Two nozzle hoses leave a push-in water tee sideways, and the operator bends them into place by hand. The tee must stand upright above a beam whose top slopes 39°. From the beam's rear edge, two M4 screws stand 8.5 mm forward and 7 mm either side of the middle. They also hold a 2 mm polycarbonate guard, which lies on the beam under the bracket and bends upward 16 mm forward of that edge; the bracket must end short of this bend. The tee's back is flat; its two M4 ears are 32 mm apart and 16 mm above the axis of its run, which lies 9.8 mm off the back. The hoses' stems could spin in the tee; each has a hexagon 19 mm across flats, from 30 to 38 mm off the middle. The water is at 3 bar, and spray falls everywhere. 200 a year.

I fold one 2 mm strip of 5052: a short foot on the slope, and a face turned up by 51°, which stands upright on a 39° beam. The alloy needs no coat in clean water, and laser and brake suit 200 a year.

The face is 34 mm high. It puts the run's axis 11 mm above the bend and the ear holes another 16 mm up. All four holes are 4.5 mm.

Its width answers the spinning stems. I make it 78 mm, so it reaches 39 mm each way, behind both hexagons. Their flats then lie 0.3 mm off the face, while their corners would need 11 mm and have 9.8. The hexagons can rock about 3° and no further, so no extra lock is needed when a hose is bent by hand.

The face's two upper corners stand right beside the hoses, where square ones could cut that hand. I round them to a radius of 5 mm, which the laser cuts with the outline, and have all cut edges deburred before the strip is folded. The rounding starts 29 mm above the bend and the hexagons reach only 22, so the face still backs them fully.

The part in build123d (millimetres):

```python
"""Hose bracket, drawn with its foot level. x runs rearward, up the beam's slope, from the brush's axis, round which the guard curves; the beam's rear edge is at x = 101. z = 0 is the foot's underside."""

import math
from build123d import *

SIDES = (-1, 1)  # left, right
X = Vector(1, 0, 0)
Y = Vector(0, 1, 0)
CLEAR = {3: 3.4, 4: 4.5, 5: 5.5, 6: 6.6, 8: 8.4, 12: 12.5}  # clearance holes
HEAD_SLOPE = 39
BEAM_H = 40
BEAM_TOP = BEAM_H / 2
GUARD_R = 83
GUARD_T = 2
GUARD_BEND = 6.5
GUARD_FLAT = 4
GUARD_TOP = BEAM_TOP + GUARD_T
CLAMP_U = 92.5
CLAMP_SCREW = 7
BRACKET_T = 2
BRACKET_U = 100.5
BRACKET_RISE = 11
TEE_ARM = 25
TEE_EAR = 16


def polar(radius, degrees, centre=(0, 0)):
    return centre[0] + radius * math.cos(math.radians(degrees)), centre[1] + radius * math.sin(math.radians(degrees))


def aim(point, way, x_way=None):
    """A place at point whose z axis runs along way."""
    return Location(Plane(point, x_dir=x_way, z_dir=way))


def outline(corners, plane=Plane.XZ):
    """A closed outline through corners (a, b), or (a, b, radius) where they are rounded."""
    with BuildSketch(plane) as sketch:
        Polygon(*[c[:2] for c in corners], align=None)
        for c in corners:
            if len(c) > 2:
                fillet(sketch.vertices().sort_by_distance((c[0], c[1], 0))[0], c[2])
    return sketch.sketch


def shifted(points, by):
    """The polyline that runs so far to the left of this one."""
    ways = [(Vector(*b) - Vector(*a)).normalized() for a, b in zip(points, points[1:])]
    lefts = [Vector(-w.Y, w.X) for w in (ways[0], *ways, ways[-1])]
    return [tuple(Vector(*p) + (a + b) * (by / (1 + a.dot(b))))[:2] for p, a, b in zip(points, lefts, lefts[1:])]


def folded(points, t, plane=Plane.XZ):
    """The section of folded sheet whose metal lies left of points (right, if t is negative); inner radius = thickness."""
    near, far = list(points), shifted(points, t)
    for k, (a, b, c) in enumerate(zip(points, points[1:], points[2:]), 1):
        inward = ((b[0] - a[0]) * (c[1] - b[1]) - (b[1] - a[1]) * (c[0] - b[0])) * t > 0
        near[k], far[k] = (*near[k], abs(t) * (1 + inward)), (*far[k], abs(t) * (2 - inward))
    return outline(near + far[::-1], plane)


GUARD_FOOT = math.sqrt((GUARD_R + GUARD_BEND) ** 2 + GUARD_FLAT ** 2 - (GUARD_TOP + GUARD_BEND) ** 2)
BRACKET_FACE = Pos(BRACKET_U, 0, 0) * Rot(0, HEAD_SLOPE, 0) * aim((-BRACKET_T, 0, BRACKET_RISE), -X, -Y)
half = TEE_ARM + 14

with BuildPart() as bracket:
    extrude(folded([(GUARD_FOOT + 1, 0), (BRACKET_U, 0), polar(BRACKET_RISE + TEE_EAR + 7, 90 - HEAD_SLOPE, (BRACKET_U, 0))], BRACKET_T), half, both=True)
    with Locations(*[(CLAMP_U, s * CLAMP_SCREW, BRACKET_T) for s in SIDES], *[BRACKET_FACE * Pos(s * TEE_EAR, TEE_EAR) for s in SIDES]):
        Hole(CLEAR[4] / 2, BRACKET_T)
    # The face's upper corners are rounded for the hand that bends the hoses; all cut edges are deburred
    fillet(bracket.faces().sort_by(Axis.Z)[-1].edges().sort_by(SortBy.LENGTH)[:2], 5)

result = bracket.part
```
